Inside the hollow rear door of a delivery robot, two level ribs join the ASA outer shell to a flat ABS inner skin, and carry hinge arms and latch striker. From the body's centre, x forward and y left, the skin's face is at x = -218 and 342 mm wide. At both rib heights the shell's inside has corners of radius 57.5 about (-213, ±172) and a slightly bowed rear face reaching x = -276.5. Arm screws, M4, are at (-240, 194) and (-240, 114); striker screws at (-240, -194) and (-240, -170), on the upper rib only. The door swings 100 degrees about (-206, 222), past a fixed panel edge at (-224, 231.5). A 100 N push at its far edge, y = -232, is shared by both ribs. 200 a year.

Both ribs see the same shell outline, so one flat part serves at both heights; the lower one simply leaves its striker holes empty. I have it routed from 5 mm ABS, which bonds to shell and skin; a laser would melt the edges that take the adhesive, and give off hydrogen cyanide. A 4 mm cutter leaves a 2 mm radius in the two inside corners beside the skin, where nothing has to fit. Its edge follows the shell with 0.1 mm for the adhesive.

The hinge corner decides the shape. The fixed panel edge lies 20.3 mm from the pivot, so I cut the rib back to a radius of 24 mm round it. The door then swings past with about 3.6 mm to spare.

A rib's share of the push is 50 N, 426 mm from the first arm screw. With the screws 80 mm apart, the second takes 50 x 426 / 80 = 266 N. On a 4 mm screw in 5 mm of plastic that is 13 MPa, which ABS bears. A slot of 190 x 28 mm takes weight out of the middle, and ends almost 17 mm short of the nearest arm hole.

The model, in OpenSCAD:

```openscad
// Door rib. A level rib in the door; hinge arm and striker are bolted under it.

$fn = 96;

CLEAR_4 = 4.5;  // ISO 273 clearance hole
SHEET = 2;
CORNER_X = 213;
CORNER_Y = 172;
CORNER_R = 62;
CROWN = 4;
BODY_Z0 = 266;
BODY_Z1 = 546;
BODY_TUCK = 7;
WALL = 2.8;
DOOR_X = -227;
GLUE = 0.1;
POST = 20;
POST_X = 200;
POST_OUT_X = POST_X + POST / 2;
RIB_T = 5;
DOOR_SEAL_GAP = 4;
DOOR_SKIN_X = -POST_OUT_X - SHEET - DOOR_SEAL_GAP - SHEET;
DOOR_SKIN = [342, 276, 30];
PIVOT = [-206, 222];
HINGE_Z = [330, 465];
ARM_T = 6;
PANEL_RELIEF_R = 24;  // round the pivot, where the door's ribs swing past the side panel's edge
ARM_SCREWS = [[-240, 194], [-240, 114]];
STRIKER_SCREWS = [[-240, -194], [-240, -170]];
SLOT = [28, 190];
eps = 0.1;

// Points of an arc, without its last one, where the next arc begins.
function arc(centre, radius, from, to, steps = 48) =
    [for (i = [0 : steps - 1])
        let (a = from + (to - from) * i / steps)
        centre + radius * [cos(a), sin(a)]];

// A rectangle with crowned sides and round corners about (x, y).
module plan(radius, x = CORNER_X, y = CORNER_Y) {
    side_r = radius + y / sin(CROWN);
    side_x = x - y / tan(CROWN);
    end_r = radius + x / sin(CROWN);
    end_y = y - x / tan(CROWN);
    polygon(concat(
        arc([side_x, 0], side_r, -CROWN, CROWN),
        arc([x, y], radius, CROWN, 90 - CROWN),
        arc([0, end_y], end_r, 90 - CROWN, 90 + CROWN),
        arc([-x, y], radius, 90 + CROWN, 180 - CROWN),
        arc([-side_x, 0], side_r, 180 - CROWN, 180 + CROWN),
        arc([-x, -y], radius, 180 + CROWN, 270 - CROWN),
        arc([0, -end_y], end_r, 270 - CROWN, 270 + CROWN),
        arc([x, -y], radius, 270 + CROWN, 360 - CROWN)
    ));
}

// What lies between the door's shell and its inner skin, for a rib that reaches that height.
module door_section(top) {
    half = (BODY_Z1 - BODY_Z0) / 2;
    tuck = BODY_TUCK * pow((top - BODY_Z0 - half) / half, 2);
    intersection() {
        plan(CORNER_R - WALL - GLUE - tuck);
        translate([DOOR_X - 100, -300])
            square([100, 600]);
    }
    translate([DOOR_X - 1, -DOOR_SKIN[0] / 2])
        square([DOOR_SKIN_X - DOOR_X + 1, DOOR_SKIN[0]]);
}

module slot(size) {
    hull()
        for (side = [-1, 1])
            translate([0, side * (size[1] - size[0]) / 2])
                circle(d = size[0]);
}

linear_extrude(height = RIB_T)
    difference() {
        door_section(HINGE_Z[1] + ARM_T + RIB_T);
        for (p = concat(ARM_SCREWS, STRIKER_SCREWS))
            translate(p)
                circle(d = CLEAR_4);
        translate([ARM_SCREWS[0][0] - 5, 0])
            slot(SLOT);
        translate(PIVOT)
            circle(r = PANEL_RELIEF_R);
    }
```
